This sleeve guards a reagent pump's glass cylinder and carries 40 N of upward pull from the volume ring to the valve block. Z 0 is the cover's top; the spout is at 180°.

The block, 30 across, has 8 mm keyways at 90° and 270° down to a groove (Z −0.3 to 2.7, floor radius 13); turn 45° to lock. Cover pegs, radius 15.3 to 16.7, 2 high, stand at 150 to 162° and opposite. The 19.2 mm cylinder has a 22 mm swelling at Z 16, to be held down.

A stepped tube slides up 49.7 mm from Z 20.7, its 30.2 mm foot notched 2.75 wide at 90°, 1.75 at 270°.

The ring turns inside the top: skirt radius 15.8, bead radius 16.5 under Z 80.1, end-stop tab at Z 74 to 77.7, scale at Z 81.2 to 86.2. Its two sprung 2 mm balls, at radius 16.5, click 50 times a turn on the rim, Z 89. 8,000 yearly.

The pull runs the length of this part, from the ring's bead to two bayonet lugs. Each lug is 7.6 mm wide and 2.7 high, so 40 N shears them with 40 / (2 × 7.6 × 2.7) = 1 MPa. That suits PP, injection moulded, with the ring's groove turned afterwards.

A web at Z 17.2 to 19.2 stands over the cylinder's swelling, so the rising piston can't draw the glass out. In the foot, two barbs 0.5 mm deep snap over the cover's pegs and keep the sleeve from turning back.

Two guide ribs, 2.6 and 1.6 mm wide at the foot, let the stepped tube in one way only. The wide one rises to Z 77.3 and meets the ring's tab; the other ends at Z 73.7, below the tab's path.

The groove leaves 1.2 mm of wall. Above it a window, 6 mm high and 40° wide, shows the scale over the spout. Fifty notches in the rim, with 35° flanks, form the balls' track.

CAD program (CadQuery, mm):

```python
"""Sleeve."""

import cadquery as cq
from math import radians, tan

DRAFT, TAPER = 0.01, 0.5  # on moulded walls, as a slope and in degrees
SNUG = 0.2
SLEEVE_Z = 215.3
WINDOW_Z = 296.5
WINDOW_TOP = 302.5
SLEEVE_TOP = 304.3
FOOT_Z = 236
STOP_Z = 293
CYLINDER_D = 19
WEB_Z = FOOT_Z - 3.5
WEB_TOP = FOOT_Z - 1.5
BLOCK_D = 30
BAYONET_D = 26
BAYONET_Z = SLEEVE_Z + 2.7
BAYONET_TURN = 45
KEYWAY_W = 8
PEG_R = 16.7
PEG_H = 2
PEG_ARC = 12
PEG_CATCH = 0.5
PEGS = (150, 330)
CLICKS = 50
RIB_DRAFT = 0.007
RIB_R, RIBS = 13.9, {90: 2.6, 270: 1.6}  # guide ribs by angle: unlike widths, so that the stair goes in one way only
SLEEVE_R = 17.8
SLEEVE_BORE_R = 16
BAND_R = 17.7
BEAD_Z = 295.4
RACE_R = 16.6
RACE_W = 2.5
NOTCH = 0.75
FLANK = radians(35)
TAB = 3.7


def turn(body, angle):
    return body.rotate((0, 0, 0), (0, 0, 1), angle)


def spin(*points, start=0, arc=360):
    """Revolves an outline of (r, z) about Z."""
    body = cq.Workplane("XZ").polyline(points).close().revolve(arc, (0, 0), (0, 1))
    return turn(body, start)


def ring(r0, r1, z0, z1, **how):
    return spin((r0, z0), (r1, z0), (r1, z1), (r0, z1), **how)


def window():
    return ring(15.5, 20, WINDOW_Z - SLEEVE_Z, WINDOW_TOP - SLEEVE_Z, start=160, arc=40)  # a wall stays under the track


def lug_windows():
    """Openings in the sleeve's web, over its two lugs"""
    low, high, r = BAYONET_Z - 0.6 - SLEEVE_Z, WEB_TOP - SLEEVE_Z, BLOCK_D / 2 + 0.17
    flare = 2 * (high - low) * tan(radians(2 * TAPER))
    opening = (
        cq.Workplane("XY", origin=(r - 1, 0, low))
        .rect(4.5, KEYWAY_W)
        .workplane(offset=high - low)
        .rect(4.5 + flare, KEYWAY_W + flare)
        .loft(ruled=True)
    )
    return (
        turn(opening, 90 - BAYONET_TURN)
        .union(turn(opening, 270 - BAYONET_TURN))
        .intersect(spin((0, low), (r, low), (r + DRAFT * (high - low), high), (0, high)))
    )


high, lug, web, floor, bead, sill = (z - SLEEVE_Z for z in (SLEEVE_TOP, BAYONET_Z, WEB_Z, WEB_TOP, BEAD_Z, WINDOW_Z))
bore, glass = SLEEVE_BORE_R - DRAFT * (high - floor), (CYLINDER_D + SNUG) / 2

# the cover's peg runs along it, and snaps past a barb whose steep flank holds against the ring's torque
barb = (
    cq.Workplane("XY", origin=(PEG_R, -0.05, 0))
    .polyline([(0.5, 0.5), (-PEG_CATCH, -PEG_CATCH), (-PEG_CATCH, -1.3), (0.2, -5)])
    .close()
    .extrude(2 * PEG_H)
)
rebate = ring(
    BLOCK_D / 2, PEG_R + 0.1, 0, PEG_H + 0.3, start=-BAYONET_TURN - 2, arc=BAYONET_TURN + 2 + PEG_ARC
).cut(barb)

# its web holds the cylinder down, and carries the stepped tube while the knob is off
sleeve = spin(
    (BLOCK_D / 2 + DRAFT * web, 0), (SLEEVE_R, 0), (SLEEVE_R, high - 1.7), (19, high - 1), (19, high), (SLEEVE_BORE_R, high),
    (bore, floor), (glass + 0.25, floor), (glass + 0.25, web + 1), (glass + 1.25, web), (BLOCK_D / 2, web),
).cut(lug_windows())

# bayonet lugs with a ramp
half = KEYWAY_W / 2 - 0.2
bayonet = (
    cq.Workplane("YZ", origin=(BAYONET_D / 2 + 0.2, 0, 0))
    .polyline([(-half, 0), (half, 0), (half, lug), (2 - half, lug), (-half, lug - 0.5)])
    .close()
    .extrude(2.5)
)
for angle in (90, 270):
    sleeve = sleeve.union(turn(bayonet, angle - BAYONET_TURN))

for angle in PEGS:
    sleeve = sleeve.cut(turn(rebate, angle))

for (angle, width), short in zip(RIBS.items(), (0.4, TAB + 0.3)):  # two guide ribs; the taller also ends the ring's turn
    rise = STOP_Z - short - WEB_TOP
    rib = (
        cq.Workplane("XY", origin=(RIB_R + 1.2, 0, floor))
        .rect(2.4, width)
        .workplane(offset=rise)
        .center(DRAFT * rise, 0)
        .rect(2.4, width - 2 * RIB_DRAFT * rise)
        .loft(ruled=True)
    )
    sleeve = sleeve.union(turn(rib, angle))

sleeve = sleeve.cut(ring(SLEEVE_BORE_R - 1, RACE_R, bead - RACE_W, bead))
sleeve = sleeve.cut(window())
sleeve = sleeve.cut(cq.Workplane("XY").box(0.4, 0.5, 4).translate((-SLEEVE_R, 0, sill - 2.5)))  # index mark

# wavy track for the detent balls: its flanks meet in crests
mouth = (NOTCH + 0.1) / tan(FLANK)
notch = (
    cq.Workplane("YZ", origin=(SLEEVE_BORE_R - 0.5, 0, 0))
    .polyline([(0, high - NOTCH), (mouth, high + 0.1), (-mouth, high + 0.1)])
    .close()
    .extrude(BAND_R - SLEEVE_BORE_R + 0.4)
)
track = cq.Workplane("XY").newObject([turn(notch, i * 360 / CLICKS).val() for i in range(CLICKS)])
sleeve = sleeve.cut(track)

result = sleeve
```
